The electronics bay of a spraying drone is closed at each side by a wall that also carries the battery connector, which is plugged and unplugged by hand at every pack change. Measured from the wall's centre, two level 3 mm plates lie 27 mm above and below, each with slots 24.3 by 3.3 mm at 55 mm either side; metal arm roots bound the opening at 98 mm left and right; and the connector's flange, 58 by 26 mm, takes M3 screws from inside at ±24 mm, with two 11 mm leads passing inward at ±8 mm and a 3 mm data lead 6 mm above centre. The seams are sealed with a bead against washing water, and 200 walls are needed a year.

The slots invite a flat panel that locates itself. I cut it from 3 mm 6061 by laser, 195 by 53.7 mm, with two 24 mm tabs on each long edge. The tabs measure 60 mm from tip to tip, so they end flush with the plates' outer faces, and their corners are chamfered 1 mm to find the slots. A 54 mm body would have no play in the 54 mm between the plates, and a panel cut only 0.1 mm too high would keep the upper plate from seating on the arm roots. At 53.7 mm the body stays clear, and the sealant closes the 0.15 mm left along each edge.

Once the upper plate is on, the tabs hold the panel against the push and pull of the plug, so it needs no screws of its own. At each end about 0.5 mm is left beside the arm root for the sealant.

One window, 34 by 18 mm, passes all three leads: the power leads span 27 mm and the data lead's top lies 7.5 mm above centre. The connector's flange covers it fully. Two 3.4 mm holes take the M3 screws. Tumbling takes off the burrs before anodising.

The model, in build123d:

```python
"""Side panel."""

from build123d import *

HUB_GAP = 54
PLATE_T = 3
PANEL_W = 195
PANEL_PLAY = 0.3  # lets the upper plate seat on the arm roots
TAB_W = 24
TAB_X = 55
SOCKET_SCREW_X = 24
CUT = Mode.SUBTRACT


def opposed(x, y):
    return [(x, y), (-x, -y)]


def outline(points, plane=Plane.XY):
    """A polygon; a third number rounds that corner."""
    with BuildSketch(plane) as sketch:
        with BuildLine():
            Polyline(*[p[:2] for p in points], close=True)
        make_face()
        for x, y, r in (p for p in points if len(p) == 3):
            fillet(sketch.vertices().sort_by_distance((x, y, 0))[0], r)
    return sketch.sketch


def prism(points, start, end, plane=Plane.XY, mode=Mode.ADD):
    extrude(outline(points, plane.offset(start)), end - start, dir=plane.z_dir, mode=mode)


def block(x0, x1, y0, y1, z0, z1, r=0, mode=Mode.ADD):
    prism([(x, y, r) if r else (x, y) for x, y in ((x0, y0), (x1, y0), (x1, y1), (x0, y1))], z0, z1, mode=mode)


def rod(d, start, end, at=((0, 0),), plane=Plane.XY, mode=Mode.ADD):
    with BuildSketch(plane.offset(start)) as sketch:
        with Locations(*at):
            Circle(d / 2)
    extrude(sketch.sketch, end - start, dir=plane.z_dir, mode=mode)


def bore(d, start, end, at=((0, 0),), plane=Plane.XY):
    rod(d, start, end, at, plane, CUT)


def make_tail_panel():
    with BuildPart() as part:
        with BuildSketch() as sketch:
            Rectangle(PANEL_W, HUB_GAP - PANEL_PLAY)
            with Locations(*opposed(TAB_X, 0)):
                Rectangle(TAB_W, HUB_GAP + 2 * PLATE_T)
            rows = sketch.vertices().group_by(Axis.Y)
            chamfer(rows[0] + rows[-1], 1)
        extrude(amount=PLATE_T)
    return part.part


with BuildPart() as part:
    add(make_tail_panel())
    block(-17, 17, -9, 9, 0, PLATE_T, 4, CUT)
    bore(3.4, 0, PLATE_T, opposed(SOCKET_SCREW_X, 0))

result = part.part
```
